Design the housing of a small engine's power cylinder. All distances run from its crank-side face, along the axis.

The piston runs in a bought glass liner, 15 mm outside and 22 mm long, which must lie from -4.5 to 17.5 and be gas-tight all round. The piston comes to 16.5. A stand with a 32 mm saddle supports the housing from 13.5 to 27.5.

A hollow bolt crosses the axis at 22. Its shank is 6.95 mm; its hexagon head, 12.7 mm over the corners, seats 13 mm from the axis. It pulls the housing into the saddle with 1,250 N, and air passes between the piston's space and a hole in the bolt at the axis. There the shank is waisted to 5.5 mm over a length of 5 mm, so the hole may face any way. No air may leak along the shank; O-rings 7 x 1 are in stock.

Pressure swings by 0.3 bar. The housing should shed what heat reaches it and match a finned neighbour in looks. 5,000 are needed yearly.

The housing has to hold a glass liner, seal round a bolt and sit in a saddle. I turn it from 6061 aluminium bar, then cross-drill and tumble it.

The liner is cemented into a 15.3 mm seat, 17.5 mm deep, whose floor sets its position. From there a 3 mm passage runs to the bolt. It is short, because air in it does no work.

The bolt's hole is 7 mm, with a flat seat 14 mm across for the head. An O-ring lies under the head in a recess 0.75 mm deep, squeezed by 25%. A second lies round the shank in an open recess, 8.5 mm across, on the saddle's side. Both are laid in from outside, so neither is dragged over an edge or the air passage.

Five fins, 1 mm thick with 1.5 mm gaps, stand ahead of the plain 32 mm band that fills the saddle. Behind it the body closes in a cone, 43 mm from the front.

The model, in CadQuery:

```python
"""Power body. Both O-rings are laid into open recesses, so neither is pushed over an edge or the air passage."""

import cadquery as cq

EDGE = 0.4
PORT_X = 23  # the hollow bolt, from the engine's origin; the housing's front face lies at POWER_X, so the bolt is 22 from it
STAND_T = 14
FIN_T, FIN_GAP, FIN_ROOT = 1, 1.5, 22.5
FIN_PITCH = FIN_T + FIN_GAP
POWER_X, POWER_D, POWER_L, POWER_FINS, POWER_COLLAR, POWER_COLLAR_D = 1, 32, 43, 5, 1, 25
CONE_D, POWER_TIP_D = 29, 6  # the cone steps in from the band
POWER_BAND = POWER_COLLAR + POWER_FINS * FIN_PITCH
POWER_GROOVES = [POWER_COLLAR + FIN_T + i * FIN_PITCH for i in range(POWER_FINS)]
BOND_D, LINER_SEAT = 15.3, 17.5  # seats for high-temperature silicone cement
PASSAGE_D = 3
SPOT_D = 14
SPOT_AT = 13
BOLT_HOLE = 7
HEAD_GLAND_D, HEAD_GLAND, SHANK_GLAND_D, SHANK_GLAND = 9.5, 0.75, 8.5, 2


def groove(root, outer, z, width):
    return cq.Workplane(origin=(0, 0, z)).circle(outer / 2).circle(root / 2).extrude(width)


def cross_bore(d, y0, y1):
    return cq.Workplane("ZX", origin=(0, y0, port)).circle(d / 2).extrude(y1 - y0)


port = PORT_X - POWER_X
p = (
    cq.Workplane("XZ")
    .polyline([
        (0, 0),
        (POWER_COLLAR_D / 2, 0),
        (POWER_COLLAR_D / 2, POWER_COLLAR),
        (POWER_D / 2, POWER_COLLAR),
        (POWER_D / 2, POWER_BAND + STAND_T),
        (CONE_D / 2, POWER_BAND + STAND_T),
        (POWER_TIP_D / 2, POWER_L),
        (0, POWER_L),
    ])
    .close()
    .revolve(360, (0, 0, 0), (0, 1, 0))
)
for z in POWER_GROOVES:
    p = p.cut(groove(FIN_ROOT, POWER_D, z, FIN_GAP))

p = p.cut(cq.Workplane().circle(BOND_D / 2).extrude(LINER_SEAT))
p = p.faces("<Z").edges().chamfer(EDGE)
p = p.cut(cq.Workplane().circle(PASSAGE_D / 2).extrude(port))

p = (
    p.cut(cross_bore(BOLT_HOLE, -POWER_D, POWER_D))
    .cut(cross_bore(SPOT_D, SPOT_AT, POWER_D))
    .cut(cross_bore(HEAD_GLAND_D, SPOT_AT - HEAD_GLAND, SPOT_AT))
    .cut(cross_bore(SHANK_GLAND_D, -POWER_D / 2, SHANK_GLAND - POWER_D / 2))
)

result = p
```
